This gear turns a welding robot's forearm with up to 62 N m, and must show no play under the 10 N m of a steady weld. Its mate is a 42-tooth pinion of module 1.25, 79.8 mm away, and the pair's ratio is 86:42. The datum is the end of the 60 mm hollow forearm shaft, which has twelve M3 threads and a 3 mm pin on a 55 mm circle, the pin midway between two threads. The gear must press on a bearing shim 5.5 mm in front of the datum and carry a 70 mm shaft seal from 16 to 23 mm behind it. A thin partner gear with the same teeth, 70 mm bore, turns on it from 4 to 7.5 mm behind the datum, kept on by a circlip and pushed round by four springs 5 mm thick, 16.2 mm long free and 13 mm fitted, where each presses with 64 N. Cables pass through a liner with a 45.6 mm sleeve and a 63 mm head. The room is 114 mm across from 3 mm behind the datum, and 86 mm in front of that; 300 a year.

Hardened teeth keep their shape, so I take 16MnCr5, turn the body, hob 86 teeth, case-harden, and grind the seats and the seal land. The toothed rim is 7.5 mm wide. When the forearm is driven one way, the springs add their 11 N m to the 62 N m, so it carries 1,360 N, about 330 MPa at the tooth root, which a hardened tooth bears.

A recess 60 mm across slips over the shaft's end and centres the gear. Its rim reaches past the shaft to press on the shim. Twelve screws pull through an 8 mm web, and their heads lie inside the nose, whose outside is the 70 mm seal land. The nose's 63 mm bore takes the liner's head, and the 46 mm bore its sleeve.

The partner runs on a ground seat 0.04 mm under 70, with a circlip groove in front. Four pockets at 44 mm radius hold half of each spring, and together the springs give 11 N m, just over the weld's 10 N m. Turning the partner by one tooth moves it 3.2 mm there, just the springs' stroke. A 3 mm hole takes a pin that holds the halves so during assembly.

The model, in FreeCAD:

```python
"""J4 gear, on the robot's fourth axis. z points backward along the shaft, whose end, the brief's datum, lies at z = -160."""

import math
import FreeCAD as App
import Part
from FreeCAD import Vector

LEAD_IN = 0.5  # chamfer at the mouth of each seat
CLEAR = {3: 3.4}
ORIGIN, AXIS = Vector(0, 0, 0), Vector(0, 0, 1)


def polar(r, angle, centre=(0, 0)):
    return centre[0] + r * math.cos(math.radians(angle)), centre[1] + r * math.sin(math.radians(angle))


def ring_of(count, d, start=0, centre=(0, 0)):
    return [polar(d / 2, start + 360 * k / count, centre) for k in range(count)]


def turned(profile):
    """A body of revolution from (radius, level) corners."""
    points = [Vector(r, 0, level) for r, level in profile]
    return Part.Face(Part.makePolygon(points + points[:1])).revolve(ORIGIN, AXIS, 360)


def hole(p, d, low, high):
    return Part.makeCylinder(d / 2, high - low, Vector(*p, low))


BARREL_BACK = -144
J4_MODULE = 1.25
J4_TEETH = 86
J4_BEARING_WIDTH = 10
J4_BEARING_AT = BARREL_BACK - 32
J4_GEAR_FLOOR = BARREL_BACK - 13
BACKLASH = 0.06
SHIM = 0.5  # the bearing shim's nominal thickness; chosen at assembly for the J4 bearings' preload


def rim(module, count, low, high):
    """The blank's outside over the teeth, from its low side up."""
    r, edge = module * (count / 2 + 1), 0.4 * module
    return [(r - edge, low), (r, low + edge), (r, high - edge), (r - edge, high)]


def tooth_half_angle(module, count, r, backlash):
    involute, base = lambda a: math.tan(a) - a, module * count / 2 * math.cos(math.radians(20))
    thickness = math.pi / 2 - backlash
    return math.degrees(thickness / count + involute(math.radians(20)) - involute(math.acos(min(base / r, 1))))


def tooth_gap(module, count, low, high, backlash=BACKLASH):
    """The gap between two involute teeth, about +x."""
    middle = module * count / 2
    root, tip, foot = middle - 1.25 * module, middle + 1.1 * module, max(middle * math.cos(math.radians(20)), middle - 0.95 * module)
    flank = [polar(r, 180 / count - tooth_half_angle(module, count, r, backlash)) for r in (foot, middle, tip)]
    bottom = (root, max(flank[0][1] - 0.22 * module, 0.1 * module))
    point = Vector(flank[2][0] + module, 0, low)
    edges = []
    for side in (-1, 1):
        corner, *curve = [Vector(x, side * y, low) for x, y in (bottom, *flank)]
        edges += [Part.makeLine(corner, curve[0]), Part.Arc(*curve).toShape(), Part.makeLine(curve[2], point)]
    edges.append(Part.makeLine(Vector(root, bottom[1], low), Vector(root, -bottom[1], low)))
    return Part.Face(Part.Wire(Part.sortEdges(edges)[0])).extrude(Vector(0, 0, high - low))


J4_SPLIT = J4_GEAR_FLOOR + 4.5
J4_GEAR_HIGH, J4_SPLIT_LOW = J4_GEAR_FLOOR + 12, J4_GEAR_FLOOR + 1
SPLIT_BORE, SPLIT_CIRCLIP = 70, (67, 2.5, 2.65)  # DIN 471: the groove's diameter, the ring's thickness, the groove's width
SPLIT_SEAT_D, SPLIT_GROOVE = SPLIT_BORE - 0.04, (J4_SPLIT_LOW + 0.1 - SPLIT_CIRCLIP[2], J4_SPLIT_LOW + 0.1)
GEAR_SPRING_D = 5
GEAR_SPRING_FREE = 16.2
GEAR_SPRING_FITTED = 13
GEAR_SPRING_R, GEAR_SPRING_ANGLES, J4_NOSE_BORE = 44, (0, 90, 180, 270), 63


def split_cuts():
    """The setting hole and half of each spring's pocket, in the thick half. Each half bears on one end of the spring."""
    width, length, depth = GEAR_SPRING_D + 2.2, GEAR_SPRING_FREE, GEAR_SPRING_D / 2 + 0.1
    middle = -(GEAR_SPRING_FREE - GEAR_SPRING_FITTED) / 2
    pocket = Part.makeBox(width, length, depth, Vector(GEAR_SPRING_R - width / 2, middle - length / 2, J4_SPLIT))
    pocket = pocket.makeFillet(1.1, [e for e in pocket.Edges if e.BoundBox.ZLength > depth / 2])
    pockets = [pocket.rotated(ORIGIN, AXIS, a) for a in GEAR_SPRING_ANGLES]
    return [*pockets, hole(polar(GEAR_SPRING_R, 45), 3, J4_SPLIT, J4_GEAR_HIGH)]


J4_HUB, J4_END, J4_GEAR_WEB, J4_GEAR_NOSE = J4_BEARING_AT + J4_BEARING_WIDTH + SHIM, BARREL_BACK - 16, BARREL_BACK - 8, BARREL_BACK + 8
J4_GEAR_BORE, J4_GEAR_HOLES, J4_GEAR_DOWEL, J4_REAR_SEAL_D = 46, ring_of(12, 55, 15), polar(55 / 2, 0), 70
J4_GEAR = [
    (J4_GEAR_BORE / 2, J4_END), (30, J4_END), (30, J4_HUB), (33, J4_HUB), (33, J4_HUB + 1),
    (SPLIT_BORE / 2 - LEAD_IN, J4_HUB + 1), (SPLIT_SEAT_D / 2, J4_HUB + 2),
    (SPLIT_SEAT_D / 2, SPLIT_GROOVE[0]), (SPLIT_CIRCLIP[0] / 2, SPLIT_GROOVE[0]),
    (SPLIT_CIRCLIP[0] / 2, SPLIT_GROOVE[1]), (SPLIT_SEAT_D / 2, SPLIT_GROOVE[1]),
    (SPLIT_SEAT_D / 2, J4_SPLIT), *rim(J4_MODULE, J4_TEETH, J4_SPLIT, J4_GEAR_HIGH),
    (J4_REAR_SEAL_D / 2, J4_GEAR_HIGH), (J4_REAR_SEAL_D / 2, J4_GEAR_NOSE - 1.5), (34.2, J4_GEAR_NOSE),
    (J4_NOSE_BORE / 2, J4_GEAR_NOSE), (J4_NOSE_BORE / 2, J4_GEAR_WEB),
    (J4_GEAR_BORE / 2 + 1, J4_GEAR_WEB), (J4_GEAR_BORE / 2, J4_GEAR_WEB - 1),
]
screw_holes = [hole(p, CLEAR[3], J4_END, J4_GEAR_WEB) for p in J4_GEAR_HOLES]
dowel = hole(J4_GEAR_DOWEL, 3, J4_END, J4_GEAR_WEB)

wheel = turned(J4_GEAR).cut([*screw_holes, dowel, *split_cuts()])
gap = tooth_gap(J4_MODULE, J4_TEETH, J4_SPLIT, J4_GEAR_HIGH)
gaps = [gap.rotated(ORIGIN, AXIS, (180 + 360 * k) / J4_TEETH) for k in range(J4_TEETH)]
wheel = wheel.cut(gaps).removeSplitter()

result = wheel
Part.show(result)
```
